- A long member of the bottom frame under a lifting gantry, which stands on a mobile base.
- Datum: the left end. Both ends butt against 30 mm square members, 960 mm apart. An M8 screw on the rail's axis comes 16.5 to 21 mm out of each.
- Two cross members, 40 mm wide and 20 high, pass underneath, centred at 123 and 793 mm. Each has an M8 thread right through it on the rail's centre line.
- A control box may stand over a fixing, so the top must stay clear.
- Fitters must be able to clamp brackets anywhere along it with M6 screws.
- Load: up to 400 N down, 15 mm beyond either end.
- Indoors, dry. 150 a year.

Brackets that can go anywhere call for slots, so this is a 960 mm length of 30 x 30 profile in 6063-T6, sawn, machined and anodised. Its 6.8 mm core is already the tapping size for M8. Each end is threaded 24 mm deep, enough for the longest 21 mm screw.

At 123 and 793 mm, an 8.5 mm hole goes down through the rail. A 15 mm counterbore, 9 mm deep, lets the screw head bear on the solid core instead of the thin slot lips, and keeps it below the top face.

The worst load acts 182 mm beyond the second fixing: 400 × 0.182 = 73 N m. With the hole and counterbore taken out, the section modulus is about 1,630 mm³, so the stress is some 45 MPa. The alloy yields at about 170 MPa.

CAD program (CadQuery, mm):

```python
"""Frame rail. It is drawn along z, with its left end at z = 0 and its top toward +x."""

import cadquery as cq

POST_X = 335
P, PROFILE_R, CORE, END_THREAD = 30, 2, 6.8, 24
SLOT_8 = (8.2, 2.1, 16.5, 4.6, 9)  # opening, lip, width, depth of the straight side, depth
VOID, VOID_AT, CROSS_D, BOLT_SINK = 3.4, 11.6, 8.5, (15, 9)
GANTRY_X, HALF = 22, 510
SPAN = 2 * (HALF - P)
PROFILES = {  # length, tapped ends, cross holes, counterbored cross holes
    "Frame rail": [SPAN, (0, SPAN), (), [(SPAN / 2 - GANTRY_X + i * POST_X, 1) for i in (-1, 1)]],
}


def slot_outline(slot, face):
    """A T-slot in a face that lies so far along +y."""
    opening, lip, width, side, deep = slot
    half = [(opening / 2, face), (opening / 2, face - lip), (width / 2, face - lip), (width / 2, face - side), (width / 2 - deep + side, face - deep)]
    return half[::-1] + [(-x, y) for x, y in half]


def profile(length, threads=(), cross=(), sunk=()):
    """A length of 30 x 30 along z. threads: the ends that are tapped M8; cross: where holes pass through it along x; sunk: the like with a counterbore, each with its side."""
    bar = cq.Workplane("XY").rect(P, P).extrude(length).edges("|Z").fillet(PROFILE_R)
    slot = cq.Workplane("XY").polyline(slot_outline(SLOT_8, P / 2)).close().extrude(length)
    for i in range(4):
        bar = bar.cut(slot.rotate((0, 0, 0), (0, 0, 1), 90 * i))
    bar = bar.cut(cq.Workplane("XY").rarray(2 * VOID_AT, 2 * VOID_AT, 2, 2).rect(VOID, VOID).extrude(length))
    bar = bar.cut(cq.Workplane("XY").circle(CORE / 2).extrude(length))
    for z in threads:
        bar = bar.cut(cq.Workplane("XY", origin=(0, 0, z)).circle(8 / 2).extrude(-END_THREAD if z else END_THREAD))
    for z in [*cross, *[z for z, _ in sunk]]:
        bar = bar.cut(cq.Workplane("YZ", origin=(-P / 2, 0, z)).circle(CROSS_D / 2).extrude(P))
    sink_d, sink_depth = BOLT_SINK
    for z, side in sunk:
        bar = bar.cut(cq.Workplane("YZ", origin=(side * P / 2, 0, z)).circle(sink_d / 2).extrude(-side * sink_depth))
    return bar


result = profile(*PROFILES["Frame rail"])
```
